A small circuit board with two back-up cells lives inside a robot's base, behind the connector panel. Fitters change the cells from outside, so the board should come out with this part. The panel has a hatch 42 wide and 90 high; take its centre as datum, x across and y up. M4 threads wait in the panel at (0, ±50.5). The board is 40 x 88 and hangs inside on four M3 self-clinching standoffs, 10 long, at (±15.5, ±39.5), which want 4.2 mm holes. On the panel's face a connector's flange begins at x = -24, screw heads begin at x = 25, and the panel ends at y = ±57. Indoors, IP40, no load beyond the board's weight. We build 400 robots a year with one each.

It's a cover that doubles as the board's carrier, so a flat plate is enough. Steel S235, 2.66 mm thick, gives the self-clinching standoffs metal to grip and stays flat on two screws.

The width is squeezed between the connector flange and the screw heads. At 46 mm the plate laps the hatch by 2 mm on each side and still clears the flange by 1 mm. There is more room above and below, so the length is 112 mm: an 11 mm lap at each end, which holds the two 4.5 mm screw holes. Corners are rounded to 3 mm.

Outline and screw holes are cut by laser. The four standoff holes are drilled 4.2 mm in a jig, because a clinched standoff needs a round hole of true size to hold.

CAD program (FreeCAD, mm):

```python
"""Battery lid."""

import FreeCAD as App
import Part
from FreeCAD import Vector

SHEET = 2.66
CLEAR = {3: 3.4, 4: 4.5, 5: 5.5, 6: 6.6, 8: 9, 10: 11, 12: 13.5}


def corners(x, y, at=(0, 0)):
    return [(at[0] + sx * x, at[1] + sy * y) for sx, sy in ((1, 1), (-1, 1), (-1, -1), (1, -1))]


LID = (46, 112)
LID_SCREWS = [(0, 50.5), (0, -50.5)]
BOARD_HOLES = corners(15.5, 39.5)


def oblong(x0, x1, y0, y1, height, r):
    box = Part.makeBox(x1 - x0, y1 - y0, height, Vector(x0, y0, 0))
    upright = [e for e in box.Edges if e.BoundBox.ZLength > height / 2]
    return box.makeFillet(r, upright)


def pierced(flat, *holes):
    """A flat with round holes, each given as (diameter, places)."""
    drills = [Part.makeCylinder(d / 2, SHEET + 2, Vector(x, y, -1)) for d, spots in holes for x, y in spots]
    return flat.cut(drills)


STANDOFF_D = 4.2

lid = oblong(-LID[0] / 2, LID[0] / 2, -LID[1] / 2, LID[1] / 2, SHEET, 3)

result = pierced(lid, (CLEAR[4], LID_SCREWS), (STANDOFF_D, BOARD_HOLES))
Part.show(result)
```
